A ball screw's 6 mm journal carries two angular contact bearings, clamped by an M6 x 0.5 lock nut, and something has to pass the nut's force to the bearings. Measured outward from the outer bearing's face, the journal's thread begins only at 1 mm. The bearing's inner ring is 8.6 mm across and its outer ring starts at 11.8 mm. The nut measures 11.6 mm over its corners, turns with the screw at 1,350 rpm and sits inside a fixed ring with a 12.4 mm bore. The screw's thrust is 40 N, and any skew in the clamping bends the journal. Make 4,000 a year.

Without a piece in between, the nut would run out of thread 1 mm short of the bearing. A plain collar 2 mm long closes that gap, with 1 mm of thread in hand.

Its outside is 8.4 mm, just under the inner ring's 8.6, so it presses on that ring alone. The bore is 6.1 mm, which slides over the journal and its thread.

What matters is that the two faces are parallel, because the nut would otherwise pull the journal crooked. The collar is turned from 303 stainless bar, with the bore and first face cut in one holding; the parted face is then ground parallel to the first.

CAD program (CadQuery, mm):

```python
"""Bearing spacer."""

import cadquery as cq

JOURNAL_D = 6
SPACER_D = 8.4
SPACER_L = 2

result = (
    cq.Workplane("YZ")
    .circle(SPACER_D / 2)
    .circle((JOURNAL_D + 0.1) / 2)
    .extrude(SPACER_L)
)
```
